- Lid and upper flange of a quadcopter's electronics box. Datum: centre, nose toward -y.
- Arm brackets on the diagonals, 42 wide, end 224 out. M4 at radius 215 (±15 across) and 201 (±9). A 19 x 14 post rises through at radius 184.5; its 5 mm latch runs outward from it and stays fitted when the deck lifts.
- Walls: outer faces 172 out, tabs 20 x 1 at ±85; M3 at 164 out, ±116.
- M4: leg posts (±157, ±60).
- M3: blocks (±167, 0), battery tray (±38, ±80), canopy studs (±55, -145) and (±47.5, 165.5), mast (±6, 118).
- Power socket 14 x 28 at (-38, -122); cable grommet, 12 hole, at (0, 95.5).
- Canopy foam reaches 15 outside the outline (±37, -181), (±69, -85), (±56, 171), rounded 16, 40, 40.
- A hand must reach plugs below, between the tray's screws.
- Full thrust: each bracket pushes inward with 785 N.
- 200 a year.

All the neighbours meet this piece in one plane, so it can stay a flat plate: laser cut, without a bend. That allows 7075-T6, which is strong but bends badly.

At 1.2 mm, the 785 N from a bracket is a small stress. Take only the bracket's 42 mm width, less two 4.5 mm holes and the 6 mm latch slot: 27 x 1.2 mm carries 24 MPa. But a thin sheet that is pushed buckles long before it crushes. Beside the hatch, each 136 mm strip of deck takes 785 x cos 45° = 555 N, or 3.4 MPa. It is held along the wall, and free along the hatch for the 160 mm between the tray's screws, so it buckles at about 1.15 x 0.9 x 72 000 MPa x (1.2 / 136)² = 5.8 MPa. The 1.2 mm holds, with a factor of about 1.7, and should not be thinned on the strength of the 24 MPa.

The blank is a 348 mm square with its corners cut off 223.5 mm from the centre, just short of the brackets' outer faces. At nose and tail it grows an apron, 15.5 mm outside the canopy's outline, so that the foam has metal under it all round.

Each latch post gets a 19.6 x 14.6 mm opening that runs out to the edge as a 6 mm slot. The deck can then be lifted straight off past the latches. A 76 x 138 mm hatch gives the hand its way in, and its 12 mm corners keep stress from crowding there. The wall tabs have 0.25 mm of play.

The model, in CadQuery:

```python
"""Deck."""

import cadquery as cq

CLEAR = {2.5: 2.9, 3: 3.4, 4: 4.5, 5: 5.5}  # ISO 273 medium


def four(x, y, about=(0, 0)):
    return [(about[0] + a * x, about[1] + b * y) for a in (1, -1) for b in (1, -1)]


ARM_ANGLES = (-45, 45, 135, 225)
PIVOT_R = 233
LEG_X = 157
LEG_Y = 60
LEG_BOLTS = four(LEG_X, LEG_Y)
PLATE = 1.2
WALL = 1
PLATE_HALF = 174
WALL_OUT = 172
TABS, TAB, TAB_PLAY = (-85, 85), 20, 0.25
FOOT_END = 124
WALL_LUG = (16, 14)
WALL_FIX = 8
WALL_FIXES = [
    spot
    for at, depth in [(FOOT_END - WALL_LUG[0] / 2, WALL_FIX)]
    for spot in four(WALL_OUT - depth, at) + four(at, WALL_OUT - depth)
]
DECK_GROMMET = (3, 12)
BLOCK = (8, 10, 12)
BLOCK_X = WALL_OUT - WALL - BLOCK[0] / 2
STOP_X = -9
BRACKET_TAIL = -58
BRACKET_SCREWS = [(-18, 15), (-18, -15), (-32, 9), (-32, -9)]
CLEVIS_FRONT = -39
CLEVIS_W = 14
LATCH_T = 5
NOSE, BROW, TAIL, TAIL_R, HUMP_Y = (37, -181), (69, -85), (56, 171), 40, 119
BRIM = 13
CANOPY_STUDS = [(side * x, y) for x, y in ((55, -145), (47.5, 165.5)) for side in (1, -1)]
HATCH = (76, 138, 12)
POST_PATTERN = (38, 80)
POSTS = four(*POST_PATTERN)
INLET_AT = (-38, -122)
INLET = (28, 14)
MAST_Y = HUMP_Y + 19
MAST_HOLES = [(6, -20), (-6, -20)]
MAST_SCREWS, PUCK_LEAD = [(x, MAST_Y + y) for x, y in MAST_HOLES], (0, HUMP_Y - 23.5)


def bracket_spots():
    return [
        (cq.Location((0, 0, 0), (0, 0, 1), a) * cq.Location((PIVOT_R + x, y, 0))).toTuple()[0]
        for a in ARM_ANGLES
        for x, y in BRACKET_SCREWS
    ]


def rounded_block(width, height, radius):
    return cq.Workplane("XY").rect(width, height).extrude(PLATE).edges("|Z").fillet(radius)


def plate_blank():
    across = 2 * (PIVOT_R + STOP_X - 0.5)
    diamond = cq.Workplane("XY").rect(across, across).extrude(PLATE).rotate((0, 0, 0), (0, 0, 1), 45)
    return (
        cq.Workplane("XY")
        .rect(2 * PLATE_HALF, 2 * PLATE_HALF)
        .extrude(PLATE)
        .intersect(diamond)
        .edges("|Z")
        .fillet(3)
    )


def canopy_plan(grow):
    """The canopy's foot, grown all round."""
    half = [NOSE, BROW, TAIL]
    return (
        cq.Workplane("XY")
        .polyline(half + [(-x, y) for x, y in half[::-1]])
        .close()
        .offset2D(grow, "intersection")
        .extrude(PLATE)
        .edges("|Z and (>X or <X or >Y)")
        .fillet(TAIL_R + grow)
        .edges("|Z and <Y")
        .fillet(16 + grow)
    )


tab_r = WALL_OUT - WALL / 2
tab_pitch = TABS[1] - TABS[0]

result = (
    plate_blank()
    .union(canopy_plan(BRIM + 2.5))
    .polarArray(PIVOT_R + (BRACKET_TAIL + CLEVIS_FRONT) / 2, 45, 360, 4)
    .rect(CLEVIS_FRONT - BRACKET_TAIL + 0.6, CLEVIS_W + 0.6)
    .cutBlind(PLATE)
    # the deck lifts off past the latches
    .polarArray(PIVOT_R + CLEVIS_FRONT, 45, 360, 4)
    .rect(-CLEVIS_FRONT, LATCH_T + 1, centered=(False, True))
    .cutBlind(PLATE)
    # wall tabs
    .pushPoints(four(tab_r, tab_pitch / 2))
    .rect(WALL + TAB_PLAY, TAB + TAB_PLAY)
    .cutBlind(PLATE)
    .pushPoints(four(tab_pitch / 2, tab_r))
    .rect(TAB + TAB_PLAY, WALL + TAB_PLAY)
    .cutBlind(PLATE)
    # hatch and inlet
    .cut(rounded_block(*HATCH))
    .cut(rounded_block(INLET[1] + 1, INLET[0] + 1, 1).translate((*INLET_AT, 0)))
    # screw holes
    .pushPoints(WALL_FIXES + POSTS + [(BLOCK_X, 0), (-BLOCK_X, 0)] + CANOPY_STUDS + MAST_SCREWS)
    .circle(CLEAR[3] / 2)
    .cutBlind(PLATE)
    .pushPoints(bracket_spots() + LEG_BOLTS)
    .circle(CLEAR[4] / 2)
    .cutBlind(PLATE)
    .pushPoints([PUCK_LEAD])
    .circle(DECK_GROMMET[1] / 2)
    .cutBlind(PLATE)
)
```
